A ball nut lifts a robot's column through a long steel tube. This piece closes the tube's upper end and joins it to the plate on top of the column.

Requirements:
- Tube: 50 mm outside, 42 inside, steel, permanently joined to this piece.
- On its upper face rests a spherical washer, 44 mm across with a 17 mm bore, which lets the tube find its own line.
- An M16 screw comes down through the washer, and reaches 25 mm below the upper face. It is tightened last, while the tube cannot be held from outside.
- Push and pull along the axis: 6 kN at worst.
- Nothing may stand out beyond the tube's 50 mm.
- Dry, greasy air inside the column; 300 a year.

The piece is round, concentric and loaded along its axis, so it is turned from S235 bar, which welds to the tube without special care.

A spigot of 41.6 mm, 10 long, enters the tube's 42 mm bore and centres it for welding. Above it the body has the tube's own 50 mm, so the weld can be ground flush with both. It carries the thread, and it is 30 mm high to hold the screw's 25 mm of engagement, about one and a half diameters.

Between two square edges the bead stands out 1 to 2 mm beyond the tube's 50 mm, and little of it is left when it is ground flush. So the body's lower edge has a 3 mm chamfer, which the weld fills; then the bead is ground flush. Inside the chamfer the tube's end still stands on a ring 1 mm wide. On the 3 mm of weld, 443 mm2 in all, 6 kN is 14 MPa.

The M16 thread goes right through, 40 mm in all. That lets the tap run out.

Only friction keeps the tube from turning with the screw, for its ball nut can turn too. At a friction of 0.12 the thread drags the tube round with 1.3 N m per kN of preload. The washer holds it with 1.9, but with grease under it, at 0.08, with no more than the thread's 1.3. So the screw is a stud, glued 25 mm deep into this piece after plating, with an 8 mm hexagon socket in its top: a key holds the stud while a nut is tightened on it. The thread doesn't stop the stud, so its depth is set by the 55 mm that stand out. The lift's designer is asked for this stud, M16 x 80 of class 8.8 with the socket 8 mm deep, and for its nut: 25 mm are in this piece, 35 pass the plate and the washers on both its sides, 15 take the nut, and 5 stand over.

The upper face is left plain. Inside its 1 mm chamfer it is 48 mm across, so the 44 mm washer bears on it fully; 6 kN on that ring is under 5 MPa. The preload is the greater load: a fully tightened M16 thread of class 8.8 gives about 80 kN, or 62 MPa, which S235 bears easily. After welding it is zinc plated together with the tube.

The part in CadQuery (millimetres):

```python
"""Push tube plug. z = 0 is the shoulder on the tube's end; the upper face is at z = 30."""

import cadquery as cq

PUSH_D = 50
PUSH_WALL = 4
PUSH_PLUG = 30
PUSH_LAP = 10
PUSH_WELD = 3  # chamfer that the weld to the tube fills; the bead is ground flush

plug = (
    cq.Workplane("XY")
    .circle(PUSH_D / 2)
    .extrude(PUSH_PLUG)
    .faces("<Z")
    .chamfer(PUSH_WELD)
    .faces(">Z")
    .chamfer(1)
    .faces("<Z")
    .workplane()
    .circle((PUSH_D - 2 * PUSH_WALL - 0.4) / 2)
    .extrude(PUSH_LAP)
    .faces("<Z")
    .chamfer(1)
    .faces("<Z")
    .workplane()
    .hole(16)  # M16, for a stud glued in 25 deep
)

result = plug
```
